- Cooling air enters a generator set through a bank of louvres in each long side. Behind each bank, a screen must keep out rats and a 12.5 mm test probe.
- Air: 4.5 m³/s a bank, at no more than 9 m/s through the openings.
- Datum: the inner edge of the lowest blade, on the bank's middle line. Below it the blade itself shuts the way.
- Blades: eight, with inner edges 252 mm apart in height. Each edge is folded 20 mm down and ends 2 mm in front of the screen's plane.
- Supports: an upright steel lip at each side, from 190 to 215 mm off the middle line; its first 4 mm are a bend. The lips run from well below the datum to 1,864 mm above it.
- Outdoor air, with some spray past the blades.
- Quantity: 600 a year.

The speed limit asks for at least 4.5 / 9 = 0.5 m² of free area, in a field only 380 mm wide between the lips. Long slots give more than round holes of the same width.

Each slot is 12 mm wide, narrower than the 12.5 mm probe and a rat, though a mouse may pass. The bars between slots are 2 mm. There are 27 columns and 15 rows, 110 mm high except for the top row of 90 mm. Two cross bars, each 2 mm high, part every slot into three. Free area is 27 x 12 x (14 x 110 + 90 - 15 x 4) = 509,000 mm², so the air passes at 8.8 m/s.

The cross bars and the 2 mm sheet are there for the probe. Without them, a bar 2 mm wide, 1 mm thick and 110 mm long gives 0.25 mm sideways under only 5 N, and two bars that give so much let the probe through; the test pushes it with 30 N. The probe is a ball. Wedged between two bars, its centre stands 1.57 mm off their edges, so each bar takes 15 x 6.05 / 1.57 = 58 N sideways. Between cross bars a bar is 35.3 mm long, with a second moment of area of 2 x 2³ / 12 = 1.33 mm⁴. It gives 58 x 35.3³ / (192 x 210,000 x 1.33) = 0.05 mm, so the slot opens to 12.1 mm and the probe stays out.

The rows come in pairs, with 26 mm of solid sheet between pairs. These bands lie behind the blades' 20 mm folds, where little air could pass anyway.

The sheet is galvanised steel, 2 mm thick, and a turret press punches the slots in their three parts, 3 x 405 = 1,215 holes. It is 430 mm wide, so it covers both lips for welding, and it laps 40 mm below the lowest blade's edge. Powder coating follows once the bank is welded.

The model, in CadQuery:

```python
"""Rodent screen."""

import cadquery as cq

RODENT_SLOT = (12, 110)
RODENT_PITCH = (14, 116)
RODENT_BARS = (2, 2)  # cross bars in each slot, and their height; they stay the upright bars against the probe
INLET_X = (-2030, -1650)
INLET_PITCH = 252
INLET_LOW = 231
INLETS = 8
BLADE_RISE = 290
CHEEK_LIP = 25
MESH_T = 2

INLET_W, CHEEK_Z = INLET_X[1] - INLET_X[0], (165, 2385)

top = CHEEK_Z[1] - INLET_LOW - BLADE_RISE
(wide, high), (across, up), (bars, bar) = RODENT_SLOT, RODENT_PITCH, RODENT_BARS
feet = [z for k in range(INLETS) for z in (k * INLET_PITCH, k * INLET_PITCH + up) if z < top]

screen = cq.Workplane("XZ").moveTo(0, (top - 40) / 2).rect(INLET_W + 2 * CHEEK_LIP, top + 40)
for z in feet:
    tall = (min(high, top - 10 - z) - bars * bar) / (bars + 1)  # between cross bars
    screen = screen.pushPoints([(across * i, z + tall / 2 + k * (tall + bar)) for i in range(-13, 14) for k in range(bars + 1)]).rect(wide, tall)

result = screen.extrude(-MESH_T)
```
